The front end of a delivery robot's cabinet needs a white cover that wraps round both corners. It is wiped with disinfectant and bumped by trolleys. We need 200 a year.

Datum: floor, and the robot's middle; x forward, y to the left.
- Doors on the right end at x = 339, a side panel on the left at x = 341.5. Their outer faces are at y = -250 and 250. The doors' skins are 3 mm thick.
- The rim below ends at z = 394, with its end face at x = 391. The roof starts at z = 1,229 and reaches x = 395.
- Door hinges behind the right corner turn about x = 356, y = -236, and are 13 mm across.
- A 16 mm key switch sits at y = 0, z = 417.
- Two corner lamps at y = ±211, z = 994 are 20 mm wide and 226 high. Pointed tips, 308 apart in height, run on round the corner to y = ±240.
- Four M4 screws from the cabinet's frame hold the cover, at y = -82.75 and 107.25, z = 460 and 1,160.5. They go into bosses that are cemented inside it. Four ribs, cemented across its inside at z = 590, 812, 1,020 and 1,215, pass a push on to the frame.

A shell 833 mm high and 500 wide, 200 times a year, suits vacuum forming. I use ABS with a 3 mm nominal wall, rout the openings and paint it.

The hinges decide the corners. With a 55 mm radius, the inside stays 1.5 mm clear of the knuckles; at 65 mm it would cut into them. The sides run back to x = 342.5, which leaves 3.5 mm to the shut doors and 1 to the fixed panel. Top and bottom also leave 1 mm. A swinging door comes closer: its inner edge turns 20.25 mm from the hinge's axis, and the cover's edge stands 19.4 from it. That leaves only 0.8 mm, so swing the doors past the cover before its screws are tightened.

The front face is at x = 395, level with the roof. Over its lowest 10 mm it turns in by 4, to meet the rim's face.

A recess of 310 x 316 mm, 7 deep, stiffens the lower half of the large flat face. Its walls slope at 45°, so the sheet draws into it and releases easily. The lamp openings are 0.4 mm larger all round than the lamps, and the key's hole is 16.3 mm.

The part in CadQuery (millimetres):

```python
"""Front cover."""

import math
import cadquery as cq

LENGTH, WIDTH, CORNER_R = 790, 500, 55
WALL = 3  # nominal
COVER_X, COVER_BOTTOM, COVER_TOP = 342.5, 395, 1228
COVER_TUCK = (4, 10)  # the lower edge turns in by so much, over this height
RECESS_W, RECESS_H, RECESS_R, RECESS_Z, RECESS_DEPTH = 310, 316, 32, 590, 7
KEY_Z, KEY_D = 417, 16
LAMP_Z, LAMP_Y, LAMP_W, LAMP_HALF = 994, 211, 20, 113
LAMP_TIP = (237, 154)  # y, and height from the lamp's middle


def rounded_rect(width, height, radius):
    return cq.Sketch().rect(width, height).vertices().fillet(radius)


def end_cover_body(inset, beyond=0):
    tuck, rise = COVER_TUCK
    rows = [(COVER_BOTTOM - beyond, tuck * (1 + beyond / rise)), (COVER_BOTTOM + rise, 0), (COVER_TOP + beyond, 0)]
    sections = [
        rounded_rect(LENGTH - 2 * (inset + drawn_in), WIDTH - 2 * inset, CORNER_R - inset).moved(cq.Location((0, 0, z)))
        for z, drawn_in in rows
    ]
    body = cq.Workplane("XY").placeSketch(*sections).loft(ruled=True)

    sections = []
    for depth in (-1, RECESS_DEPTH + inset):
        grown = inset * math.sqrt(2) - depth
        section = rounded_rect(RECESS_W + 2 * grown, RECESS_H + 2 * grown, RECESS_R + grown)
        sections.append(section.moved(cq.Location((0, RECESS_Z, LENGTH / 2 - depth))))
    body = body.cut(cq.Workplane("YZ").placeSketch(*sections).loft(ruled=True))

    reach = RECESS_H / 2 + 5
    for depth, radius in ((inset, 6 - inset), (RECESS_DEPTH + inset, 3 + inset)):
        x = LENGTH / 2 - depth
        rim = cq.selectors.BoxSelector((x - 0.01, -reach, RECESS_Z - reach), (x + 0.01, reach, RECESS_Z + reach))
        body = body.edges(rim).fillet(radius)
    return body


def corner_lens_outline(grown):
    """About the lamp's middle; its tips point round the corner, toward +u."""
    half, tip_u, tip_v = LAMP_W / 2, LAMP_TIP[0] - LAMP_Y, LAMP_TIP[1]
    upper = [(half, LAMP_HALF - 4), (tip_u + 3, tip_v), (tip_u - 4, tip_v), (-half, LAMP_HALF)]
    points = upper + [(u, -v) for u, v in reversed(upper)]
    lens = cq.Wire.makePolygon([cq.Vector(u, v, 0) for u, v in points], close=True)
    lens = lens.fillet2D(12, [v for v in lens.Vertices() if abs(v.Y) < LAMP_HALF + 0.01])
    lens = lens.fillet2D(2.7, [v for v in lens.Vertices() if abs(v.Y) > tip_v - 1])  # blunted for the router
    return lens.offset2D(grown)[0]


lamp_plane = cq.Plane(origin=(0, LAMP_Y, LAMP_Z), xDir=(0, 1, 0), normal=(1, 0, 0))
lamp = (
    cq.Workplane("YZ")
    .add(corner_lens_outline(0.4).moved(lamp_plane.location))
    .toPending()
    .extrude(LENGTH)
)
key = cq.Workplane("YZ", origin=(0, 0, KEY_Z)).circle(KEY_D / 2 + 0.15).extrude(LENGTH)
front_half = cq.Workplane("XY", origin=(COVER_X, 0, 0)).box(
    LENGTH, 2 * WIDTH, 2 * COVER_TOP, centered=(False, True, False)
)

cover = (
    end_cover_body(0)
    .cut(end_cover_body(WALL, 1))
    .intersect(front_half)
    .cut(lamp)
    .cut(lamp.mirror("XZ"))
    .cut(key)
)

result = cover
```
